Keeps weld spatter and hands out of a motor-driven linear slide while its carriage runs beneath. Heights are from the slide's underside, widths from its middle plane.

- It spans two end plates, 510 mm apart; each holds it with M4 screws at ±45 mm, 75 mm high.
- The carriage's middle is 88 mm wide and 68 mm high. Rubber buffers on it reach 70.5 mm, within ±34 mm.
- The carriage's wings leave through both sides, between 48 and 56 mm high, along the whole length.
- Outside, the wings turn up from ±77 mm and carry a plate whose underside is 85 mm high.
- Someone may lean on it with 100 N.
- 400 a year.

Because the wings leave on both sides, the cover can touch nothing between its ends. It has to be a stiff bridge of constant section, which is what an extrusion gives. I use 6063-T6 with 2.5 mm walls, sawn to 510 mm.

The skirts end at 57 mm, 1 mm above the wings. The sides stand at ±75 mm, 2 mm inside the upturned ends, and the roof is at 80 mm, 5 mm under the moving plate. The roof slopes at its edges and the skirts hang down, which gives a second moment of area near 14,000 mm⁴. A 100 N lean then bends it about 0.3 mm.

Two ribs, 8 mm wide, run inside the roof and are tapped M4 at each end, so no brackets are needed. They end at 71 mm, 3 mm over the carriage. The cover is powder coated.

The model, in OpenSCAD:

```openscad
// Short slide cover.

$fn = 96;

RIGHT = 1;
LEFT = -1;
SIDES = [-1, 1];
PITCH = 0.7;
SHORT_SLIDE = 510;
SLIDE_W = 150;
SLIDE_H = 80;
SKIRT_Z = 57;
COVER_T = 2.5;
COVER_FLAT = 52;
COVER_EAVE = 74;
COVER_PORT = [45, 75];
eps = 0.01;

// A whole outline from its right half.
function mirrored(half) =
    concat(half, [for (i = [len(half) - 1 : -1 : 0]) [-half[i][0], half[i][1]]]);

module tapped(m, depth, pitch) {
    translate([0, 0, -depth])
        cylinder(d = m, h = depth + eps);
    // the core hole runs three pitches deeper
    translate([0, 0, -depth - 3 * pitch])
        cylinder(d = m - pitch, h = depth + 3 * pitch);
}

module end_holes(length) {
    for (end = [[0, LEFT], [length, RIGHT]], s = SIDES)
        translate([end[0], s * COVER_PORT[0], COVER_PORT[1]])
            rotate([0, 90 * end[1], 0])
                tapped(4, 10, PITCH);
}

module cover_section() {
    side = SLIDE_W / 2;
    roof = SLIDE_H - COVER_T;
    port_y = COVER_PORT[0];
    port_z = COVER_PORT[1];
    polygon(mirrored([
        [COVER_FLAT, SLIDE_H],
        [side, COVER_EAVE],
        [side, SKIRT_Z],
        [side - COVER_T, SKIRT_Z],
        [side - COVER_T, COVER_EAVE - 2],
        [COVER_FLAT, roof],
        [port_y + 4, roof],
        [port_y + 4, port_z - 4],
        [port_y - 4, port_z - 4],
        [port_y - 4, roof]
    ]));
}

difference() {
    rotate([90, 0, 90])
        linear_extrude(height = SHORT_SLIDE)
            cover_section();
    end_holes(SHORT_SLIDE);
}
```
